Design the sealed body of a pipe crawler: 400 a year, 10 m of water outside, 1.5 bar inside. Datum: middle of the underside, x forward, z up, mm.

Lid: 428×120, underside z94.5, on a 2 mm gasket squeezed to 1.5; M4 at x±30, ±90, ±150, ±208 by y±54, plus (±208, 0).
Drives: 34 mm spigots 11.8 long at (x±118, z49), four M4 on 48 mm circles at 45°; brackets bear inside at y±48, M5 down at (±156, ±42.5, 46). Each drive fills x9–136 (its arm reaches x161), y8–48, z29–69.
Handle: M4 at x±11, z63/85. Tray: M3 at (±76, ±52, 70).
Nose: M3 passages y±24, z78; 6 mm lead hole z76; guard foot 94×17, M4 up at x203, y0/±34, all above z0.
Tail: M20×1.5 at z70; M10×1 at y±38, z78; tow tab M5 at y±18, z17/30, 500 N astern.

Water and air pressure both call for a body with as few joints as possible, so it is milled from one block of 6061-T6, hollowed from the top. The body is 93 mm high; collars 1.5 mm high round the lid screws carry the lid and stop the gasket at its right squeeze.

Side walls and floor are 3 mm. At 1.5 bar the floor sees 0.15 x 114² / (2 x 3²) = 108 MPa, under half the yield. The side walls swell to 12 mm at the drives and the handle, which holds the 11.8 mm spigots and lets the M4 threads end blind, so they cannot leak. The 12 mm tail wall does the same for the tow tab's M5.

The pocket steps down in levels, which leaves ledges for the tray at 70 and seats for the drive arms at 46. A sill in the bow, 15 mm up, takes the guard's threads. Below it a 4 mm rebate sinks the guard's foot and screw heads.

The model, in build123d:

```python
"""Hull."""

import math
from functools import cache
from build123d import *

WHEEL_D = 200
WHEELBASE = 236
AXLE_Z = WHEEL_D / 2
PITCH = {2: 0.4, 2.5: 0.45, 3: 0.5, 4: 0.7, 5: 0.8}  # ISO metric coarse
CLEAR = {2: 2.4, 2.5: 2.9, 3: 3.4, 4: 4.5, 5: 5.5}  # ISO 273 medium
GASKET_GAP = 1.5
STOP = {3: 5, 4: 6}
EDGE = 0.5


def grid(dx, dy, x=0, y=0):
    return [(x + i * dx / 2, y + j * dy / 2) for i in (-1, 1) for j in (-1, 1)]


def polar(r, angle):
    return r * math.cos(math.radians(angle)), r * math.sin(math.radians(angle))


def bolt_circle(d, count, start=45):
    return [polar(d / 2, start + k * 360 / count) for k in range(count)]


HULL_L, HULL_W, HULL_H, HULL_R = 428, 120, 93, 4
HULL_Z = 51  # ground clearance
WALL, FLOOR, FRONT_WALL, REAR_WALL = 3, 3, 5, 12
BOSS_R, POCKET_R = 6, 11  # screw bosses and the blends beside them
AXLE_UP = AXLE_Z - HULL_Z
LID_PITCH, LID_ROW, LID_END, LID_THREAD = 60, 54, 208, 8.1  # no screw lies under the handle's pivots
LID_HOLES = [p for x in (0.5 * LID_PITCH, 1.5 * LID_PITCH, 2.5 * LID_PITCH, LID_END) for p in grid(2 * x, 2 * LID_ROW)] + [(-LID_END, 0), (LID_END, 0)]
PAD = HULL_W / 2 - LID_ROW + BOSS_R  # wall thickness at axles and handle
LEDGE_UP, LEDGE_X, LEDGE_Y, TRAY_THREAD = 70, 76, 52, 5.5  # ledges for the tray
TRAY_HOLES = grid(2 * LEDGE_X, 2 * LEDGE_Y)
ARM_X, ARM_Y, ARM_T, ARM_THREAD = 38, 42.5, 6, 7.2  # each drive's torque arm: its screw from the axle and from the middle
ARM_UP, ARM_HOLES = AXLE_UP - ARM_T / 2, grid(WHEELBASE + 2 * ARM_X, 2 * ARM_Y)
SILL_UP, SILL_L, SILL_THREAD = 15, 20, 7.6  # front sill for the guard's screws
REBATE_L, REBATE_W, REBATE_R, REBATE = 20, 98, 5.5, 4  # sinks the guard's foot and screws above the underside
LAMP_UP = 78
SOCKET_UP = 70
SOCKET_M = 20
REAR_LAMP_Y = 38
WIRE_HOLE_D = 6
WIRE_HOLE_UP = 76
SPIGOT_D = 34
CARTRIDGE_PCD = 48
SIDE_WALL_THREAD = 7.6
BAR_HOLES = [(-24, 0), (24, 0)]
LAMP_M = 10
GUARD_FIX = -11
GUARD_HOLES = (-34, 0, 34)
TAB_UP = 45
TAB_HOLES, TAB_THREAD = grid(36, 13, 0, -21.5), 8.2
PIVOT_Z = 161
PLATE_FIX = (22, 22)
PLATE_FIX_DOWN = 36
HIGH = (Align.CENTER, Align.CENTER, Align.MAX)


def blind(d, depth):
    """A hole of this depth under each current location."""
    Cylinder(d / 2, depth, align=HIGH, mode=Mode.SUBTRACT)


def core_depth(m, depth):
    return round(depth + 1.5 * PITCH[m] + 0.05, 2)


def tapped(m, depth):
    """A blind thread, and its core hole with room for the tap's lead."""
    down = Plane.XY.rotated((180, 0, 0))
    add(Solid.make_cylinder(m / 2, depth, down) + Solid.make_cylinder((m - PITCH[m]) / 2, core_depth(m, depth), down), mode=Mode.SUBTRACT)


def stops(points, m, height):
    """Collars that hang under the points, for the screws to tighten on."""
    with Locations(points):
        Cylinder(STOP[m] / 2, height, align=HIGH)


def side_face(side, y):
    """The plane at this distance to one side, facing outward."""
    return Plane((0, side * y, 0), x_dir=(1, 0, 0), z_dir=(0, side, 0))


def on_side(side, points):
    """Points (x, z) on a side_face."""
    return [(x, -side * z) for x, z in points]


def both_sides(points, y):
    return [side_face(s, y).location * Pos(*p) for s in (-1, 1) for p in on_side(s, points)]


def end_face(end, x):
    """The plane at this distance ahead or behind, facing outward, with z up."""
    return Plane((end * x, 0, 0), x_dir=(0, end, 0), z_dir=(end, 0, 0))


AXLE_BORES = [(e * WHEELBASE / 2, AXLE_UP) for e in (-1, 1)]
CARTRIDGE_HOLES = [(a + x, b + z) for a, b in AXLE_BORES for x, z in bolt_circle(CARTRIDGE_PCD, 4)]
PLATE_HOLES = grid(*PLATE_FIX, 0, PIVOT_Z - PLATE_FIX_DOWN - HULL_Z)
SILL_HOLES = [(HULL_L / 2 + GUARD_FIX, y) for y in GUARD_HOLES]
TOW_HOLES = [(y, TAB_UP + z) for y, z in TAB_HOLES]


@cache
def hull_room(top):
    """The hull's inside below this height: the walls swell into bosses for the lid screws, pads for handle and drives, and seats for the torque arms."""
    arm = WHEELBASE / 2 + ARM_X
    end = arm if top <= ARM_UP else 2.5 * LID_PITCH
    with BuildSketch() as room:
        with Locations(((REAR_WALL - FRONT_WALL) / 2, 0)):
            Rectangle(HULL_L - FRONT_WALL - REAR_WALL, HULL_W - 2 * WALL)
        with Locations([p for p in LID_HOLES if p[0] == LID_END or top > LEDGE_UP and LID_PITCH < abs(p[0]) < LID_END]):
            Circle(BOSS_R, mode=Mode.SUBTRACT)
        with Locations((0, -LID_ROW), (0, LID_ROW)):
            SlotCenterToCenter(LID_PITCH, 2 * BOSS_R, mode=Mode.SUBTRACT)
        if top <= LEDGE_UP:
            with Locations(grid(LEDGE_X + end, 2 * LID_ROW)):
                SlotCenterToCenter(end - LEDGE_X, 2 * BOSS_R, mode=Mode.SUBTRACT)
        if top <= ARM_UP:
            with Locations(ARM_HOLES):
                Circle(BOSS_R, mode=Mode.SUBTRACT)
            with Locations(grid(2 * arm + BOSS_R, ARM_Y + HULL_W / 2)):
                Rectangle(BOSS_R, HULL_W / 2 - ARM_Y, mode=Mode.SUBTRACT)
        walls = [v for v in room.vertices() if abs(abs(v.Y) - HULL_W / 2 + WALL) < 0.01 or abs(v.X - HULL_L / 2 + FRONT_WALL) < 0.01]
        seats = [v for v in room.vertices() if top <= ARM_UP and abs(abs(v.Y) - HULL_W / 2 + PAD) < 0.01 and 0 < arm - abs(v.X) < BOSS_R]
        fillet(walls + seats, POCKET_R)
    return room.sketch


def hull_floor():
    """The deepest level, short of the front sill."""
    with BuildSketch() as floor:
        add(hull_room(ARM_UP))
        with Locations((HULL_L / 2 - FRONT_WALL - SILL_L, 0)):
            Rectangle(HULL_L, HULL_W, align=(Align.MIN, Align.CENTER), mode=Mode.SUBTRACT)
        fillet(floor.vertices().group_by(Axis.X)[-1], POCKET_R)
    return floor.sketch


with BuildPart() as hull:
    with BuildSketch():
        RectangleRounded(HULL_L, HULL_W, HULL_R)
    extrude(amount=HULL_H)
    chamfer(hull.faces().sort_by(Axis.Z)[0].edges(), EDGE)
    for top, low in ((HULL_H, LEDGE_UP), (LEDGE_UP, ARM_UP), (ARM_UP, SILL_UP), (SILL_UP, FLOOR)):
        extrude(Pos(0, 0, low) * (hull_room(top) if low > FLOOR else hull_floor()), amount=top - low, dir=(0, 0, 1), mode=Mode.SUBTRACT)
    with BuildSketch(Plane.XY.offset(REBATE)):
        with Locations((HULL_L / 2, 0)):
            RectangleRounded(2 * REBATE_L, REBATE_W, REBATE_R)
    extrude(amount=-REBATE, taper=-45, mode=Mode.SUBTRACT)
    stops([(*p, HULL_H + GASKET_GAP) for p in LID_HOLES], 4, GASKET_GAP)
    with Locations([(*p, HULL_H + GASKET_GAP) for p in LID_HOLES]):
        tapped(4, LID_THREAD)
    with Locations([(*p, LEDGE_UP) for p in TRAY_HOLES]):
        tapped(3, TRAY_THREAD)
    with Locations([(*p, ARM_UP) for p in ARM_HOLES]):
        tapped(5, ARM_THREAD)
    with Locations([Location((*p, REBATE), (180, 0, 0)) for p in SILL_HOLES]):
        tapped(4, SILL_THREAD)
    with Locations(both_sides(AXLE_BORES, HULL_W / 2)):
        blind(SPIGOT_D, PAD)
        Cone(SPIGOT_D / 2, SPIGOT_D / 2 + EDGE, EDGE, align=HIGH, mode=Mode.SUBTRACT)
    with Locations(both_sides(CARTRIDGE_HOLES + PLATE_HOLES, HULL_W / 2)):
        tapped(4, SIDE_WALL_THREAD)
    with Locations(end_face(1, HULL_L / 2)):
        with Locations([(y, LAMP_UP) for y, _ in BAR_HOLES]):
            blind(CLEAR[3], FRONT_WALL)
        with Locations((0, WIRE_HOLE_UP)):
            blind(WIRE_HOLE_D, PAD + 1)
    with Locations(end_face(-1, HULL_L / 2)):
        with Locations((0, SOCKET_UP)):
            blind(SOCKET_M, REAR_WALL)
        with Locations((-REAR_LAMP_Y, LAMP_UP), (REAR_LAMP_Y, LAMP_UP)):
            blind(LAMP_M, REAR_WALL)
        with Locations(TOW_HOLES):
            tapped(5, TAB_THREAD)

result = hull.part
```
